We need the upright cross plate that carries the drive unit of a small tracked robot and ties its two sides together. Measure x from the centre plane and z from the ground.

- Drive unit, on the rear face: base x ±21.5, z 11 to 69; M3 feet at x ±25, z 29. Both drives stalled twist it by 0.92 N m about the cross axis.
- Side pieces: inboard faces at x ±37. Lugs bear on your front face; M3 screws at x ±33.4, z 14 and 62 run into standoffs behind. Each side also has a pocket, z 38.85 to 49.15, 3.6 deep front to back and closed at x ±43, its mouth chamfered by 0.8 above and below, to locate you sideways; an M3 screw crosses it front to back at x ±39.8.
- Leads: on each side, near x 27, z 37, a 5.8 × 4.6 plug must pass beside two 1.1 mm leads. The leads are tied just above, on the rear.

Stay between z 8 and 76. Indoor use, 20 a year.

Every interface is a hole or an edge in one plane, so this is a flat profile, laser-cut from 3 mm acrylic with no tooling. Acrylic also insulates beside the leads.

The plate is 73.4 wide, which clears the side pieces by 0.3 each. Two ears at z 44 span 85.7 in the 86 between the pocket ends and set the sideways position. A round hole for the ear screw would leave only 1.4 mm of acrylic at the ear's tip, so the ears are forked instead.

If the drive unit pivots on its lower edge, its two screws pull 920 / 18 = 51 N together, about 26 N each, which is little for M3.

The lead slots are 10 × 6.5 with 1.5 mm corners. Two 3.3 mm holes, 7 apart, sit above each slot for a cable tie. Another pair of holes at x ±30, z 51.5 is spare.

CAD program (CadQuery, mm):

```python
"""Motor mount, drawn flat: y is the height above the ground, the brief's z, and the rear face lies on z = 0."""

import cadquery as cq

RIGHT, LEFT = -1, 1
SIDES = (RIGHT, LEFT)
MOUNT_X = 37
MOUNT_T = 6
FRAME_X = MOUNT_X + MOUNT_T
EAR_X, EAR_Z, EAR_H, EAR_PLAY, EAR_R = 39.8, 44, 10, 0.3, 1
PLATE_T = 3
PLATE_W = 73.4
PLATE_R = 3
GRID_HOLE = 3.3
POST_X = 33.4
PANEL_Z, PANEL_H, RAIL_Z = 10.5, 55, (14, 62)
SPARE_HOLE_AT = (30, 51.5)
WIRE_X, WIRE_SLOT, WIRE_SLOT_R, WIRE_SLOT_Z = 26.8, (10, 6.5), 1.5, 37.5  # passes an XH plug beside two leads
TIE_Z = 46
TIE_SPAN = 7
FOOT_AT = (25, 29)


def paired(x, ys):
    return [(side * x, y) for side in SIDES for y in ys]


tie_holes = [(WIRE_X + way * TIE_SPAN / 2, TIE_Z) for way in (-1, 1)]
ears = cq.Workplane("XY").moveTo(0, EAR_Z).rect(2 * FRAME_X - EAR_PLAY, EAR_H).extrude(PLATE_T)
wire_slots = (
    cq.Workplane("XY")
    .pushPoints(paired(WIRE_X, [WIRE_SLOT_Z]))
    .rect(*WIRE_SLOT)
    .extrude(PLATE_T)
    .edges("|Z")
    .fillet(WIRE_SLOT_R)
)
plate = (
    cq.Workplane("XY")
    .moveTo(0, PANEL_Z + PANEL_H / 2)
    .rect(PLATE_W, PANEL_H)
    .extrude(PLATE_T)
    .edges("|Z")
    .fillet(PLATE_R)
    .union(ears)
    .edges("|Z")
    .filter(lambda e: abs(e.Center().y - EAR_Z) < EAR_H)
    .fillet(EAR_R)
    .pushPoints(paired(EAR_X + MOUNT_T / 2, [EAR_Z]))  # forked, so that no thin web lies beside the screw
    .slot2D(MOUNT_T + GRID_HOLE, GRID_HOLE)
    .cutThruAll()
    .cut(wire_slots)
    .pushPoints(paired(POST_X, RAIL_Z) + [spot for x, z in (FOOT_AT, SPARE_HOLE_AT, *tie_holes) for spot in paired(x, [z])])
    .circle(GRID_HOLE / 2)
    .cutThruAll()
)

result = plate
```
